Fuses and controller of a small outdoor loader sit in a bay that needs a lid, quick to open with one tool and rainproof to IP54. Take the hull's top as z = 0 and the front face of the bay's upright rain lip as y = 0. The lip is 24 mm high and spans x = ±226 mm and y = 0 to 216; a 6 mm soft foam strip lies on it and should be squeezed by a third. Two M5 pegs stick out 5 mm forward from the lip at x = ±60, z = 13. Behind the lip the hull's top has a ledge, x = ±90 and out to y = 242, with M5 threads at x = ±60, y = 232. The deck plate in front ends at y = -15, and the tracks begin at x = ±240. We build 20 a year.

The lid hooks on at the front and is screwed at the back, so only two screws have to be undone. It is a shallow pan of 2 mm S235, laser-cut, with four flanges bent over the rain lip. The flanges are 26 mm deep overall and end 4 mm above the hull's top, so water that runs off them drops outside the lip.

The front flange has two 5.5 mm holes for the pegs. From the rear flange a tab 160 mm wide bends out over the ledge, with 6.6 mm holes that leave the M5 screws some play. The tab touches the ledge when the roof's inside is 28 mm above the hull. The foam is then 4 mm thick, squeezed by a third, and tightening the screws further can't crush it.

At 458 by 222 mm over the flanges the pan leaves 1 mm beside the lip all round. From front to back the tab's holes share its 2 mm out: they lie 13 mm off the rear flange's outer face. At 14 mm the front flange would stand 2 mm off the lip and the rear flange would touch it, so only the screws' 0.8 mm of play would make up for a lip or a bend that is out of place.

CAD program (OpenSCAD, mm):

```openscad
/* Rear cover. Drawn roof down, with its front toward +y; the origin is the middle of the roof's outer face.
The constants count from the loader's own origin, where the hull's top is z = 250 and the lip's front face y = 190, with +y to the rear.
The tab lands on the ledge when the foam is squeezed by a third. */

$fn = 96;
eps = 0.01;

SIDES = [1, -1];  // left, right
CLEAR_5 = 5.5;  // clearance holes
CLEAR_6 = 6.6;
HULL_TOP = 250;
COVER_X = 229;
COVER_FRONT = 187;
COVER_REAR = 409;
COVER_TOP = 280;
COVER_H = 26;
COVER_T = 2;
COVER_Y = (COVER_FRONT + COVER_REAR) / 2;  // pegs and screws
COVER_SCREW_X = 60;
PEG_Z = 263;
TAB_X = 80;
TAB_L = 22;
COVER_SCREW_Y = COVER_REAR + 13;  // on the ledge's threads, with 1 mm free at the lip's front and rear

half = (COVER_REAR - COVER_FRONT) / 2;
tab_z = COVER_TOP - HULL_TOP - COVER_T;

function arc(centre, r, from, to, steps = $fn / 4) =
    [for (i = [0 : steps])
        let (a = from + (to - from) * i / steps)
        centre + r * [cos(a), sin(a)]];

// The section of bent sheet: its outer skin runs along +x and +y from the origin, r is the inside radius.
module strip(a, b, t, r) {
    centre = [r + t, r + t];
    polygon(concat(
        [[a, 0]],
        arc(centre, r + t, 270, 180),
        [[0, b], [t, b]],
        arc(centre, r, 180, 270),
        [[a, t]]
    ));
}

// Stands a section up, with its x pointing outward at the angle turn, and extrudes it both ways.
module wall(turn, along) {
    rotate([0, 0, turn])
        rotate([90, 0, 0])
            linear_extrude(height = 2 * along, center = true)
                children();
}

// A sheet with four flanges bent up at a radius of t, relieved and butted at the corners; its underside is z = 0.
module pan(width, length, height, t) {
    x = width / 2;
    y = length / 2;
    bend = 2 * t;
    gap = 0.3;

    difference() {
        translate([bend - x, bend - y, 0])
            cube([2 * (x - bend), 2 * (y - bend), t]);
        for (a = SIDES, b = SIDES)
            translate([a * (x - bend), b * (y - bend), t / 2])
                cube([2 * t, 2 * t, t + 2 * eps], center = true);
    }

    for (side = [[0, x, y], [90, y, x], [180, x, y], [270, y, x]]) {
        turn = side[0];
        out = side[1];
        along = side[2];
        wall(turn, along - bend - t)
            translate([out, 0])
                mirror([1, 0])
                    strip(bend + 1, height, t, t);
        wall(turn, along - t - gap)
            translate([out - t, bend + t])
                square([t, height - bend - t]);
    }
}

difference() {
    union() {
        pan(2 * COVER_X, 2 * half, COVER_H, COVER_T);
        wall(270, TAB_X)
            translate([half - COVER_T, tab_z + COVER_T])
                mirror([0, 1])
                    strip(TAB_L + COVER_T, tab_z + COVER_T - (COVER_H - 1), COVER_T, COVER_T);
    }
    for (s = SIDES) {
        translate([s * COVER_SCREW_X, COVER_Y - COVER_SCREW_Y, 0])
            cylinder(d = CLEAR_6, h = 1000, center = true);
        translate([s * COVER_SCREW_X, half, COVER_TOP - PEG_Z])
            rotate([90, 0, 0])
                cylinder(d = CLEAR_5, h = 4 * COVER_T, center = true);
    }
}
```
